A plug-in power supply's case has to touch the bare steel roof of its bay at two points, with 0.5 N or more at each. It slides in and out along x, and nothing may snag.

Millimetres: x from the panel's face, y from the left side, z up from the underside of the cover. The bay's roof is at z 2.3. The cover is 0.8 thick and has two windows, 17 long and 7 wide, centred on x −38.5 at y 18.5 and 29.5. Under the cover a shelf on the base leaves a gap of 0.3, from the front back to x −22 (only to x −11 beyond y 31). An M3 screw passes through cover and shelf at x −6, y 31.

The part stays in the unit for life, in air at 40 °C and above. Quantity: 200,000 a year. The shop cannot plate.

Stainless spring strip, 301, stays bare and springy without plating. At 0.3 mm it just fills the gap over the shelf, and a progressive die makes it in one piece.

The flat root has a 3.4 mm hole for the screw. Two fingers, 5.5 mm wide, run back from it and arch up through the windows. Each arch is about 15 mm long in a 17 mm window, which leaves room for it to flatten. Its flanks slope at 36° both ways, so the roof's edge rides over it going in and out. The free toes stay under the cover, where that edge cannot catch them.

The crowns stand 2.8 mm above the cover's underside, so the roof presses them 0.5 mm. From the shelf's edge to the crown is 16.5 mm. The stiffness is 3 × 190,000 × 0.0124/16.5³ = 1.6 N/mm, which gives about 0.8 N at each contact, to which 4° of preload against the cover adds.

The model, in OpenSCAD:

```openscad
// Earthing spring, drawn as the cover holds it; free, its fingers slope up 4° from the root.
//
// z = 0 is the top of the shelf, 0.3 below the underside of the cover.

$fn = 96;
eps = 0.01;

SHELF_X = -11;
TOP_SCREW = [-6, 31];
M3_FREE = 3.4;
LEAF_T = 0.3;
LEAF_R = 1.2;
ARCH_R = 9.5;
ARCH_ANGLE = 36;
ARCH_FLANK = 1.2;
TOE = 3;
CROWN = (LEAF_R + LEAF_T + ARCH_R) * (1 - cos(ARCH_ANGLE)) + ARCH_FLANK * sin(ARCH_ANGLE);
FINGER_W = 5.5;
FINGERS_Y = [18.5, 29.5];
WINDOW_X = -38.5;
END_X = -2.5;
CORNER_R = 1;

span = (ARCH_R + LEAF_T + LEAF_R) * sin(ARCH_ANGLE) + ARCH_FLANK * cos(ARCH_ANGLE);
near = FINGERS_Y[0] - FINGER_W / 2;
far = FINGERS_Y[1] + FINGER_W / 2;
root_x = WINDOW_X + span + TOE;

function arc(centre, r, from, to) =
    let (n = ceil(abs(to - from) * $fn / 360))
    [for (i = [0:n]) let (a = from + (to - from) * i / n) centre + r * [cos(a), sin(a)]];

function reversed(points) = [for (i = [len(points) - 1:-1:0]) points[i]];

// one side of the leaf from left to right; the right toe runs eps into the root
function side(lift) =
    let (arch_r = ARCH_R + lift, heel_r = LEAF_R + LEAF_T - lift, heel_z = LEAF_R + LEAF_T)
    concat(
        [[-span - TOE, lift]],
        arc([-span, heel_z], heel_r, -90, -90 + ARCH_ANGLE),
        arc([0, CROWN - ARCH_R], arch_r, 90 + ARCH_ANGLE, 90 - ARCH_ANGLE),
        arc([span, heel_z], heel_r, -90 - ARCH_ANGLE, -90),
        [[span + TOE + eps, lift]]
    );

module finger() {
    // the underside from left to right, then the top side back again
    translate([WINDOW_X, 0, 0])
        rotate([90, 0, 0])
            linear_extrude(FINGER_W, center = true)
                polygon(concat(side(0), reversed(side(LEAF_T))));
}

// spot-welded to the cover, and clamped by the top screw
module root() {
    top = TOP_SCREW[1] + 4;
    linear_extrude(LEAF_T)
        difference() {
            union() {
                translate([root_x, near])
                    square([SHELF_X - root_x + eps, far - near]);
                hull() {
                    translate([SHELF_X, near])
                        square([CORNER_R, top - near]);
                    for (y = [near + CORNER_R, top - CORNER_R])
                        translate([END_X - CORNER_R, y])
                            circle(CORNER_R);
                }
            }
            translate(TOP_SCREW)
                circle(d = M3_FREE);
        }
}

union() {
    root();
    for (y = FINGERS_Y)
        translate([0, y, 0])
            finger();
}
```
